Design the housing of a robot vacuum's main brush, a roller 40 mm across that turns between end planes at y ±74. Zero is the roller's axis, x to the rear, z up, in mm.

- It swings in chassis slots 4.2 wide at x −34, z 0, |y| 61.7 to 68. Its stops are the air duct (z 37, y −50) at 7° up, and the chassis floor (top at z 0, opening to x ±27.5) at 4° down. The opening widens to x ±28.8 at y 62.5 to 80, and runs forward to x −39 at |y| 58.3 to 61.7 to let arms through.
- A gear case closes the end at y 74, with two ST2.9 screws at x ±25.2, z 0.
- An idler cap, 23.4 wide and up to z 4.9, enters the other end from below.
- A guard covers the underside at z −12, rising at 32° forward of x −16.6. Its hooks, at y ±40, reach in to x ±23.5 at z 2.75.
- A silicone cuff grips a 52 × 17 mouth centred at z 17, ending at x 24.5.

Sills push with 15 N. Dusty air; 50,000 a year.

The roller wants a close shell, so the inside is an arch of 21 mm radius, 1 mm clear of the bristles, under a 2 mm wall. It is moulded in ABS, with slides for the outlet and both ends. The rear mouth measures 52 × 17 mm outside for the cuff and opens 48 × 13 mm inside.

Two arms reach forward to 4 mm trunnions. A sill's 15 N puts 7.5 N on each, about 3.2 mm from the arm: 7.5 × 3.2 / 6.3 = 4 MPa.

The stops are part of the moulding. Two lugs reach 1.4 mm over the chassis floor and touch it at 4° down. A post on top meets the duct at 7° up.

One end is open for the gear case, with two 6 mm screw bosses beside it. The other has a 24 mm notch, open below, for the idler cap. Ledges on both flanks reach x ±24.2, which puts 0.7 mm under the guard's barbs. The front lower edge is cut at 32° to follow the guard.

The model, in build123d:

```python
"""Brush hood. Here z = 0 is the ground, and the roller's axis lies at z = 20."""

from math import cos, radians, sin, tan
from build123d import *

SIDES = (-1, 1)  # left, right
WALL = 2
DRAFT = 0.6
COVE = 1
BOSS = 6
PILOT = 2.3
FLOOR_Z = 18
FLOOR_TOP = FLOOR_Z + WALL
BRUSH_Z = 20
HOOD_R = 23
HOOD_Y = 74
GUARD_Z = 6
DECK_PIVOT = (-34, BRUSH_Z)
DECK_ARM_Y = 60
DECK_RISE = 7
DECK_SINK = 4
EAR_X = 25.2
GUARD_WINDOW = (-16.6, 18.6)
RAMP_ANGLE = 32
WAY_X, MOUTH_X, MOUTH_Y, MOUTH_Z, CATCH_Y, NOTCH_X = 27.5, 24.5, 26, (28.5, 45.5), 40, 12
DUCT_Z = (57, 72.7)


def poly(points, r=0):
    turn = sum(a[0] * b[1] - a[1] * b[0] for a, b in zip(points, [*points[1:], points[0]]))
    face = Face(Wire.make_polygon(points if turn > 0 else points[::-1]))
    return Sketch([face.fillet_2d(r, face.vertices()) if r else face])


def rect(x0, x1, y0, y1, r=0):
    return poly([(x0, y0), (x1, y0), (x1, y1), (x0, y1)], r)


def disc(d, at=(0, 0)):
    return Sketch([Face(Wire.make_circle(d / 2, Plane((*at, 0))))])


def discs(d, points):
    return Sketch([disc(d, at).face() for at in points])


def mirrored(outline):
    """An outline on the right with its twin on the left."""
    return outline + outline.mirror(Plane.XZ)


ALONG_X = Plane.YZ  # outlines in y, z
ALONG_Y = Plane.XZ  # outlines in x, z; depth runs to -y


def prism(outline, z0, z1, lean=DRAFT, on=Plane.XY):
    """The outline at z0, drawn to z1; its sides lean in on the way."""
    solids, root = [], Plane((0, 0, z0), z_dir=(0, 0, 1 if z1 > z0 else -1))
    for face in outline.faces():
        solid = Solid.extrude(face.translate((0, 0, z0)), (0, 0, z1 - z0))
        if lean:
            solid = solid.draft([f for f in solid.faces() if abs(f.normal_at().Z) < 0.5], root, lean)
        solids.append(solid.moved(on.location))
    return Part(solids)


def pad(outline, z0, z1, lean=DRAFT, on=Plane.XY):
    add(prism(outline, z0, z1, lean, on))


def cut(solid):
    add(solid, mode=Mode.SUBTRACT)


def pilots(d, points, z0, z1, on=Plane.XY):
    """Cored holes for thread-forming screws, from their mouth at z0; d holds at half depth."""
    return prism(discs(d + abs(z1 - z0) * tan(radians(DRAFT)), points), z0, z1, on=on)


def at_z(part, z):
    return part.edges().filter_by_position(Axis.Z, z - 0.01, z + 0.01).filter_by(lambda e: e.bounding_box().size.Z < 0.01)


def inside_corners(part, z=None):
    """The edges where two faces meet in a sharp hollow: all, or those on one level."""
    inward, found = {}, ShapeList()
    for face in part.faces():
        for edge in face.edges():
            normal = face.normal_at(edge @ 0.5)
            if edge in inward and inward[edge].dot(normal) > 0.5:
                found.append(edge)
            inward[edge] = normal.cross(edge % 0.5)
    return found if z is None else found.filter_by(lambda e: all(abs((e @ t).Z - z) < 0.01 for t in (0, 0.5)))


def capped(outline, z0, z1, r=COVE, lean=DRAFT, on=Plane.XY):
    """A prism whose far edge is rounded."""
    return Part([solid.fillet(r, at_z(solid, z1)).moved(on.location) for solid in prism(outline, z0, z1, lean).solids()])


def ramp(x, z=GUARD_Z):
    """A point of the ramp that lifts the deck over sills; it ends at the height z, at the guard's window."""
    return x, z + (GUARD_WINDOW[0] - x) * tan(radians(RAMP_ANGLE))


def over_guard(x, z, top):
    """The side view of what lies over the ramp and the level z behind it."""
    return poly([ramp(-x, z), (GUARD_WINDOW[0], z), (x, z), (x, top), (-x, top)])


def hood_section(r, foot):
    return (disc(2 * r, (0, BRUSH_Z)) & rect(-r - 1, r + 1, BRUSH_Z, 50)) + poly([(-r, BRUSH_Z), (r, BRUSH_Z), (foot, GUARD_Z + WALL), (-foot, GUARD_Z + WALL)])


def hood_outline():
    return hood_section(HOOD_R, HOOD_R - 0.15) & over_guard(30, GUARD_Z + WALL, 50)


def brush_room():
    r = HOOD_R - WALL
    return prism(hood_section(r, r + 0.15), -HOOD_Y, HOOD_Y + 1, 0, ALONG_Y) & prism(rect(-30, 30, -HOOD_Y, HOOD_Y + 2), GUARD_Z + WALL, 45)


def brush_outlet():
    return capped(rect(WALL - MOUTH_Y, MOUTH_Y - WALL, MOUTH_Z[0] + WALL, MOUTH_Z[1] - WALL, 1.5), MOUTH_X, 10, lean=1, on=ALONG_X)


def cap_notch():
    """Wider than the 23 mm plug in the roller's end, so that the roller, tilted 3 degrees, draws off the hexagon that drives its other end."""
    return prism(rect(-NOTCH_X, NOTCH_X, -HOOD_Y - 3, -HOOD_Y + 1), GUARD_Z + WALL, BRUSH_Z + 5)


def ear_pilots():
    return pilots(PILOT, [(-EAR_X, BRUSH_Z), (EAR_X, BRUSH_Z)], -HOOD_Y, 8.5 - HOOD_Y, ALONG_Y)


REST_X, REST_Y = WAY_X + 1.4, (53.5, 56.5)  # the lugs on which the deck hangs when the robot is lifted
REST_Z = FLOOR_TOP + (REST_X - DECK_PIVOT[0]) * tan(radians(DECK_SINK))

px, pz = DECK_PIVOT
stop_z = pz + (DUCT_Z[0] - pz - (16 - px) * sin(radians(DECK_RISE))) / cos(radians(DECK_RISE))
arms, ears = mirrored(rect(px - 4, 1 - HOOD_R, DECK_ARM_Y - 1.4, DECK_ARM_Y + 1.4)), [(-EAR_X, BRUSH_Z), (EAR_X, BRUSH_Z)]
with BuildPart() as hood:
    pad(hood_outline(), -HOOD_Y, HOOD_Y + WALL, 0, ALONG_Y)
    pad(rect(8, MOUTH_X, -MOUTH_Y, MOUTH_Y), *MOUTH_Z)
    fillet(inside_corners(hood.part).sort_by(Axis.Z)[-1], COVE)
    # pivot arms with trunnions, the two stops, ledges for the guard's catches, bosses for the gear case
    for z in (pz + 5, pz - 4):
        pad(arms, pz, z)
    for side in SIDES:
        pad(disc(4, DECK_PIVOT), side * DECK_ARM_Y, side * (DECK_ARM_Y + 7.5), 0, ALONG_Y)
    pad(mirrored(rect(HOOD_R - 4, HOOD_R + 0.1, *REST_Y)), BRUSH_Z, REST_Z, 0)
    pad(mirrored(rect(HOOD_R - 4, REST_X, *REST_Y)), REST_Z, REST_Z + 5)
    pad(rect(12, 16.2, -51, -49), 32, stop_z)
    pad(mirrored(rect(-HOOD_R - 1.2, HOOD_R + 1.2, CATCH_Y - 5, CATCH_Y + 5)), BRUSH_Z, BRUSH_Z + 2, 0)
    pad(discs(BOSS, ears), -HOOD_Y, 10 - HOOD_Y, 0, ALONG_Y)
    cut(ear_pilots())
    room = brush_room().solid()
    cut(room.fillet(COVE, room.faces().sort_by(Axis.Y)[0].edges() - at_z(room, GUARD_Z + WALL)))
    cut(brush_outlet())
    cut(cap_notch())

result = hood.part
```
